Inside the pulling case of a hand rivet gun, a spring presses two jaws down into a cone. This piece passes the spring's force to the jaws. Heights are from the jaws' outer top edges when they stand widest apart.
- Case: 10.2 mm bore.
- Jaws: their tops slope down toward the axis at 30°, and the piece must help to part them. As they close it follows them down by 4.7 mm.
- Spring: 7.5 mm outside, 0.9 mm wire, 27.7 to 32.4 mm long in use, 13 to 22 N. Its lower end sits at 6.2 mm, and it must not buckle.
- A cross pin above has its underside at 33 mm.
- Spent mandrels up to 3 mm thick leave upward through the middle and mustn't catch in the spring.
- The jaws are hard and rub on it at every rivet. 100,000 a year.

The force is only 22 N at most, so wear and guidance shape this piece. Its front is a 30° cone that matches the jaws' tops: pressed between them, it wedges them apart. The head is 9.9 mm across, 0.15 mm clear of the bore on each side, and 8 mm long, so it stays square while it slides.

Behind the head stands a stem 5.2 mm across and 22 mm long. It fits the spring's 5.7 mm inside and guides most of its length. The same stem leads the mandrel through the coils, in a 3.4 mm bore that gives the thickest one 0.4 mm of room. With the jaws at their widest, the stem still ends nearly 5 mm short of the cross pin.

The outline is plain steps on one axis, which suits cold heading, with the stem extruded in the same run and the bore drilled after. I choose C10C, soft enough to form, and case harden it against the jaws.

The part in FreeCAD (millimetres):

```python
"""Jaw pusher. z = 0 is its tip, 1.8 mm below the jaws' outer top edges when they stand widest apart; z runs up."""

from math import radians, tan
import FreeCAD as App
import Part
from FreeCAD import Vector

BEVEL = 30  # slope of the faces that part the jaws
PUSHER_D, PUSHER_L, PASSAGE = 9.9, 8, 3.4
STEM_D, STEM_L = 5.2, 22  # guides the spring, and leads the spent mandrel through it
SLOPE = tan(radians(BEVEL))
PUSHER_TIP_D = PASSAGE + 0.6


def pusher_profile(bore):
    return [(bore, 0), (PUSHER_TIP_D / 2, 0), (PUSHER_D / 2, (PUSHER_D - PUSHER_TIP_D) / 2 * SLOPE), (PUSHER_D / 2, PUSHER_L),
            (STEM_D / 2, PUSHER_L), (STEM_D / 2, PUSHER_L + STEM_L), (bore, PUSHER_L + STEM_L)]


def circles(shape, diameter):
    """Circular edges of the given diameter, from the lowest to the highest."""
    found = [e for e in shape.Edges if isinstance(e.Curve, Part.Circle) and abs(e.Curve.Radius - diameter / 2) < 1e-4]
    return sorted(found, key=lambda e: e.Curve.Center.z)


corners = [Vector(x, 0, z) for x, z in pusher_profile(PASSAGE / 2)]

part = Part.Face(Part.makePolygon(corners + corners[:1])).revolve(Vector(0, 0, 0), Vector(0, 0, 1), 360)

# foot of the stem, rims of the pusher, top of the stem
part = part.makeFillet(0.1, circles(part, STEM_D)[:1])
part = part.makeFillet(0.3, circles(part, PUSHER_D))
part = part.makeFillet(0.3, circles(part, STEM_D)[-1:])

result = part
Part.show(result)
```
